This is the inner half of a small gearmotor's housing. Datum: output shaft axis at the seam; X runs to the motor, depth away from the seam.

- Output shaft: 5.4 mm, thinning to 5.2 mm at depth 9.4. An idler on it has its back at depth 0.7 and is 18.6 mm across.
- Steel gear pin, 2 mm, at X 11.25: held here, its end at depth 8.4. Its gear's back is at depth 4.8.
- Motor: 20 mm can with flats 15 mm apart, front face at X 25.95, 6 mm nose.
- An elastic strap, 1 mm thick, holds the motor. Its 5 mm wide eye is caught at X 31.2, with its inner face 8.85 mm from the axis.
- Cover: 1.7 mm locating holes at (-8.1, ±8.1) and (23.7, ±9.2); 2 mm tapping screws at (23, ±5.8) reach depth 6.5.
- Outside: 22.5 mm high; 3 mm cross holes at (20, ±8.75).
- Shaft torque 0.035 N m; greased gears. 100,000 a year.

At 100,000 a year, with bearings, bosses and a motor seat in one piece, this is an ABS injection moulding. It parts at the seam, and its outside has 1 degree of draft.

- **Shaft bearing:** a boss rises to depth 0.8, which leaves the idler 0.1 mm of end play. Its bore is 5.5 mm and narrows with the shaft, so the play stays at 0.1 mm over 8.6 mm of length.
- **Pin:** pressed 3.5 mm deep into a 1.98 mm hole, in a boss that stops 0.1 mm short of the gear.
- **Motor:** the seat follows the can with 0.1 mm of room all round, so its flats take the motor's reaction torque.
- **Strap hook:** its underside is 10 mm from the axis, just above the strap's outer face at 9.85 mm. The mould's core forms it through a window in the neck, which saves a slide.
- **Joint to the cover:** four 1.6 mm pegs locate it. The screws form their thread in 1.7 mm pilot holes.
- **Walls:** 1.5 mm round the gears. Blind holes thin the front corners.

CAD program (build123d, mm):

```python
"""Gear case."""

from functools import cache
from math import radians, tan
from build123d import *

DRAFT = 1
FINE_DRAFT = 0.6
RUN_PLAY = 0.1  # on the diameter of the gears' bearings; three of them in a row open a mesh by 0.15
LEAD_IN = 0.3
ON_FLOOR = (Align.CENTER, Align.CENTER, Align.MIN)
BOX_REAR, BOX_FRONT, BOX_H, BOX_HALF, BOX_WALL, BOX_CORNER, BOX_EDGE = -11.2, 25.8, 22.5, 9.4, 1.5, 4.5, 0.5
BOX_FLOOR = BOX_HALF - BOX_WALL
LUG_L, LUG_W, LUG_HALF, LUG_HOLE = 5, 5.2, 1.4, 2.8
CROSS_HOLE_X, CROSS_HOLE_PITCH, CROSS_HOLE_D = 20, 17.5, 3
SCREW_X = 23
SCREW_PITCH = 11.6
SCREW_PILOT = 1.7
SCREW_CLEAR = 2.2
BOSS_WALL = 1
REAR_PEG = (-8.1, 8.1)
FRONT_PEG = (23.7, 9.2)
PEG_D = 1.6
PEG_L = 2
NECK_END, NECK_R, NECK_HALF, MOTOR_PLAY = 36.8, 11.1, 8.7, 0.1
HOOK_LIP, HOOK_THROAT, HOOK_CREST, HOOK_FOOT, HOOK_W, HOOK_UNDER, HOOK_TOP = 30.4, 31.2, 32.4, 34.4, 4.4, 10, 11
HOOK_CREST_R = 2
HOOK_WINDOW_L, HOOK_WINDOW_W = 2, 4.8
PIN_X = 11.25
PIN_D = 2
PIN_FOOT = -8.4
PIN_BOSS_D = 4.2
PIN_GRIP = 0.02
SHAFT_BOSS_D, CORING_D, CORING_DEPTH = 7.5, 2, 6
END_PLAY = 0.1
CROWN_FOOT = -4.8
IDLER_FOOT = -0.7
SHAFT_D = 5.4
MOTOR_X = BOX_FRONT + 0.15
MOTOR_D = 20
MOTOR_FLATS = 15
MOTOR_L = 25
NOSE_D = 6
STRAP_END = MOTOR_X + MOTOR_L


def lean(height, angle=FINE_DRAFT):
    return height * tan(radians(angle))


def discs(d, z, *centres):
    """Circles at height z, about the origin if no centres are given."""
    with BuildSketch(Plane.XY.offset(z)) as sketch:
        with Locations(*(centres or [(0, 0)])):
            Circle(d / 2)
    return sketch.sketch


def flatted(d, flats, plane):
    """A round section with two flats, which face along the plane's y."""
    with BuildSketch(plane) as sketch:
        Circle(d / 2)
        Rectangle(2 * d, flats, mode=Mode.INTERSECT)
    return sketch.sketch


def outline(plane, *corners):
    with BuildSketch(plane) as sketch:
        with BuildLine():
            Polyline(*corners, close=True)
        make_face()
    return sketch.sketch


def both(x, y):
    return (x, y), (x, -y)


def box_plan(inset):
    with BuildSketch() as plan:
        with Locations(((BOX_REAR + BOX_FRONT) / 2, 0)):
            Rectangle(BOX_FRONT - BOX_REAR - 2 * inset, BOX_H - 2 * inset)
        fillet(plan.vertices().group_by(Axis.X)[0], BOX_CORNER - inset)
    return plan.sketch


def hook_window():
    """The opening in the neck, through which the mould forms the hook's underside."""
    with BuildPart() as window:
        with Locations((HOOK_THROAT - HOOK_WINDOW_L / 2, 0, MOTOR_FLATS / 2)):
            Box(HOOK_WINDOW_L, HOOK_WINDOW_W, HOOK_UNDER - MOTOR_FLATS / 2, align=ON_FLOOR)
    return window.part


@cache
def shell_outside():
    """Half a gearbox as one solid, from the seam at z = 0 outward."""
    with BuildPart() as neck:
        extrude(flatted(2 * NECK_R, 2 * NECK_HALF, Plane.YZ.offset(BOX_FRONT - 1)), NECK_END - BOX_FRONT + 1)
        side = outline(Plane.XZ, (0, 0), (NECK_END, 0), (NECK_END - lean(BOX_HALF, DRAFT), BOX_HALF), (0, BOX_HALF))
        extrude(side, BOX_H, both=True, mode=Mode.INTERSECT)
    with BuildPart() as shell:
        extrude(box_plan(0), BOX_HALF, taper=DRAFT)
        fillet(shell.edges().group_by(Axis.Z)[-1], BOX_EDGE)
        add(neck.part)
        with BuildSketch():
            with Locations((BOX_REAR - LUG_L, 0)):
                Rectangle(LUG_L + 1, LUG_W, align=(Align.MIN, Align.CENTER))
        extrude(amount=LUG_HALF, taper=DRAFT)
        with BuildSketch(Plane.XZ) as hook:
            Polygon((HOOK_LIP, NECK_HALF), (HOOK_FOOT, NECK_HALF), (HOOK_CREST, HOOK_TOP), (HOOK_LIP, HOOK_TOP), align=None)
            lip, crest = hook.vertices().group_by(Axis.Y)[-1].sort_by(Axis.X)
            fillet(crest, HOOK_CREST_R)
            fillet(hook.vertices().sort_by_distance(lip)[0], BOX_EDGE)
        extrude(amount=HOOK_W / 2, both=True)
    return shell.part


@cache
def shell():
    """What case and cover share: walls, bulkhead, motor seat, hook and corner bosses."""
    with BuildPart() as seat:
        extrude(flatted(MOTOR_D + 2 * MOTOR_PLAY, MOTOR_FLATS + 2 * MOTOR_PLAY, Plane.YZ.offset(BOX_FRONT)), MOTOR_L)
        side = outline(Plane.XZ, (BOX_FRONT, 0), (STRAP_END, 0), (STRAP_END, BOX_HALF), (BOX_FRONT + lean(BOX_HALF, DRAFT), BOX_HALF))
        extrude(side, BOX_H, both=True, mode=Mode.INTERSECT)
    with BuildPart() as room:
        extrude(box_plan(BOX_WALL), BOX_FLOOR, taper=DRAFT)
        for y in (1, -1):
            web = outline(Plane.XY, (CROSS_HOLE_X, y * BOX_H / 2), (CROSS_HOLE_X, y * CROSS_HOLE_PITCH / 2), (SCREW_X, y * SCREW_PITCH / 2),
                          (BOX_FRONT, y * SCREW_PITCH / 2), (BOX_FRONT, y * BOX_H / 2))
            extrude(web, BOX_FLOOR, dir=(0, 0, 1), mode=Mode.SUBTRACT)
        for d, at in ((CROSS_HOLE_D, (CROSS_HOLE_X, CROSS_HOLE_PITCH / 2)), (SCREW_CLEAR + BOSS_WALL, (SCREW_X, SCREW_PITCH / 2)), (PEG_D, REAR_PEG)):
            with Locations(*both(*at)):
                Cone(d / 2 + BOSS_WALL, d / 2 + BOSS_WALL + lean(BOX_FLOOR), BOX_FLOOR, align=ON_FLOOR, mode=Mode.SUBTRACT)
    with BuildPart() as half:
        add(shell_outside())
        add([room.part, seat.part, hook_window()], mode=Mode.SUBTRACT)
        with Locations((BOX_FRONT, 0)):
            Cylinder(NOSE_D / 2 + MOTOR_PLAY, 4 * BOX_WALL, rotation=(0, 90, 0), mode=Mode.SUBTRACT)
        with Locations(*both(CROSS_HOLE_X, CROSS_HOLE_PITCH / 2)):
            Cone(CROSS_HOLE_D / 2 + lean(BOX_HALF), CROSS_HOLE_D / 2, BOX_HALF, align=ON_FLOOR, mode=Mode.SUBTRACT)
        extrude(discs(LUG_HOLE, 0, (BOX_REAR - LUG_L / 2, 0)), LUG_HALF, mode=Mode.SUBTRACT)
    return half.part


def bore(d, z, depth, *centres, draft=0):
    """A core pin that runs up from z, with a lead-in at its mouth."""
    with BuildPart() as pin:
        extrude(discs(d, z, *centres), depth, taper=draft)
        extrude(discs(d + 2 * LEAD_IN, z, *centres), 2 * LEAD_IN, taper=45)
    return pin.part


def corings():
    """Blind holes that thin the case's front corners."""
    with BuildPart() as pins:
        extrude(discs(CORING_D, BOX_HALF, *both(*FRONT_PEG)), -CORING_DEPTH, taper=DRAFT)
    return pins.part


@cache
def make_gear_case():
    """The inner half: it carries the pin, the pegs and the screws' threads."""
    with BuildPart() as case:
        add(shell())
        for d, x, top in ((SHAFT_BOSS_D, 0, END_PLAY - IDLER_FOOT), (PIN_BOSS_D, PIN_X, END_PLAY - CROWN_FOOT)):
            with Locations((x, 0, top)):
                Cone(d / 2, d / 2 + lean(BOX_FLOOR - top), BOX_FLOOR - top, align=ON_FLOOR)
        add(bore(SHAFT_D + RUN_PLAY, END_PLAY - IDLER_FOOT, BOX_HALF, draft=FINE_DRAFT), mode=Mode.SUBTRACT)
        add(bore(PIN_D - PIN_GRIP, END_PLAY - CROWN_FOOT, CROWN_FOOT - END_PLAY - PIN_FOOT, (PIN_X, 0)), mode=Mode.SUBTRACT)
        add(bore(SCREW_PILOT, 0, BOX_HALF, *both(SCREW_X, SCREW_PITCH / 2), draft=FINE_DRAFT), mode=Mode.SUBTRACT)
        add(corings(), mode=Mode.SUBTRACT)
        extrude(discs(PEG_D, 0, *both(*REAR_PEG), *both(*FRONT_PEG)), -PEG_L)
        chamfer(case.edges().group_by(Axis.Z)[0], LEAD_IN)
    return case.part


result = make_gear_case()
```
